Design the running wheel for trolleys that roll inside an aluminium crane rail. The rail's channel is 61 mm high from track to ceiling. Measured outward from the face of the trolley's plate, the track runs from 2.5 to 25 mm, where the channel's side wall begins. The wheel turns on a sealed 6201 bearing, 12 x 32 x 10, whose inner face lies 9 mm from the plate; a 15 mm axle body ends there. The axle can sit at the height the wheel needs. Each wheel carries up to 650 N at walking pace, must run quietly and must not wear the track. The hall is dry and dusty. We need 1,600 a year and have no mould.

A large wheel rolls more easily, so I fill the channel: 60 mm in diameter leaves 1 mm under the ceiling. Acetal runs quietly and is softer than the rail, so the wheel wears first. It is turned and bored from bar in one chucking, which keeps tread and bearing seat concentric without a mould.

The wheel is 17 mm wide and lies from 6 to 23 mm off the plate; a 1 mm chamfer on its outer edge leaves 16 mm of tread. That leaves 2 mm to the side wall. At 650 N the line load is about 40 N per mm; flat spots after long standing need a test.

The bearing seat is 31.92 mm, a press fit of 0.08 that plastic can take. The bearing rests on a 3 mm shoulder with a 27 mm eye, which clears the axle and touches only the outer ring. A barb standing 0.3 mm proud snaps over the other side, and the tapered mouth above it leads the bearing in.

The model, in OpenSCAD:

```openscad
// Trolley wheel, about the z axis; z = 0 is its face toward the trolley's plate, 6 mm off the plate.

$fn = 96;

WHEEL_D = 60;
WHEEL_W = 17;
WHEEL_SHOULDER = 3;
WHEEL_EYE = 27;
WHEEL_BARB = 0.3;
WHEEL_BEARING = [12, 32, 10];  // 6201

// Tread and bore; the bearing snaps in from the open side behind a barb.
module wheel_profile() {
    r = WHEEL_D / 2;
    seat = WHEEL_BEARING[1] / 2 - 0.04;
    face = WHEEL_SHOULDER + WHEEL_BEARING[2];

    polygon([
        // tread
        [r - 1, WHEEL_W],
        [r, WHEEL_W - 1],
        [r, 0],
        // bore
        [WHEEL_EYE / 2, 0],
        [WHEEL_EYE / 2, WHEEL_SHOULDER],
        [seat, WHEEL_SHOULDER],
        [seat, face + 0.1],
        [seat - WHEEL_BARB, face + 0.6],
        [seat - WHEEL_BARB, face + 1.5],
        [seat + 0.5, WHEEL_W]
    ]);
}

rotate_extrude()
    wheel_profile();
```
